- Holds a fan that stirs the air inside a closed electrical cabinet.
- Fan: 80 × 80 × 25 mm, 85 g, with four M4 holes 71.5 mm apart each way. It blows level, with its centre 56 mm above the tray so that the air passes over the drivers.
- Tray: aluminium, 6 mm, with two M4 threads 50 mm apart, 19 mm behind the fan's mounting plane.
- Room on the tray: 58 mm to one side of the fan's centre, 66 mm to the other, and 39 mm behind the mounting plane. On the 58 mm side a tilt switch takes one corner of this room: it stands 33 mm behind the mounting plane, from 44 mm off the fan's centre outward. Above there are 160 mm.
- The tray rides on a floor machine, so it shakes.
- Dry inside, up to about 60 °C.
- One per machine, 60 a year.

An 85 g fan needs little strength, but it must not sway when the machine shakes. One bent angle in 3 mm galvanised sheet is stiff enough without ribs, and needs no paint in a dry cabinet. Laser cutting and a single bend suit 60 a year, with no tool to pay for.

The upright is 88 mm wide and 100 mm high. It reaches 4 mm past the fan on three sides, which leaves 6 mm of metal beyond the fan's screw holes. It fits between the neighbours at 58 and 66 mm. A 76 mm opening keeps the air path free.

The foot runs 30 mm back, inside the 39 mm allowed and 3 mm short of the tilt switch at its corner, and its two 4.5 mm holes are 19 mm from the mounting plane. There they lie clear of the bend, whose inside radius is 3 mm, so the screw heads sit flat. The foot points away from the fan's body, and a hex key reaches it from above.

The model, in CadQuery:

```python
"""Fan bracket."""

import cadquery as cq


def corners(dx, dy, about=(0, 0)):
    """The corners of a pattern dx by dy; two points if one of them is 0."""
    return sorted({(about[0] + a * dx / 2, about[1] + b * dy / 2) for a in (-1, 1) for b in (-1, 1)})


CLEAR = {3: 3.4, 4: 4.5, 5: 5.5, 6: 6.6, 8: 9, 10: 11}  # clearance holes
FAN_HOLE = 76
FAN_PITCH = 71.5
FAN_RISE = 56
FAN_BRACKET_W = 88
FAN_FOOT = 30
FAN_SCREWS, FAN_FOOT_SCREWS = corners(FAN_PITCH, FAN_PITCH, (0, FAN_RISE)), corners(0, 50, (19, 0))
FOOT_T = 3


def folded(foot, height, width, thick):
    """A bent sheet with an inside radius of one thickness."""
    return (
        cq.Workplane("XZ")
        .polyline([(0, 0), (foot, 0), (foot, thick), (thick, thick), (thick, height), (0, height)])
        .close()
        .extrude(width / 2, both=True)
        .edges(cq.selectors.NearestToPointSelector((0, 0, 0)))
        .fillet(2 * thick)
        .edges(cq.selectors.NearestToPointSelector((thick, 0, thick)))
        .fillet(thick)
    )


result = (
    folded(FAN_FOOT, FAN_RISE + FAN_BRACKET_W / 2, FAN_BRACKET_W, FOOT_T)
    .copyWorkplane(cq.Workplane("YZ"))
    .pushPoints([(0, FAN_RISE)])
    .circle(FAN_HOLE / 2)
    .cutBlind(FOOT_T)
    .copyWorkplane(cq.Workplane("YZ"))
    .pushPoints(FAN_SCREWS)
    .circle(CLEAR[4] / 2)
    .cutBlind(FOOT_T)
    .copyWorkplane(cq.Workplane("XY"))
    .pushPoints(FAN_FOOT_SCREWS)
    .circle(CLEAR[4] / 2)
    .cutBlind(FOOT_T)
)
```
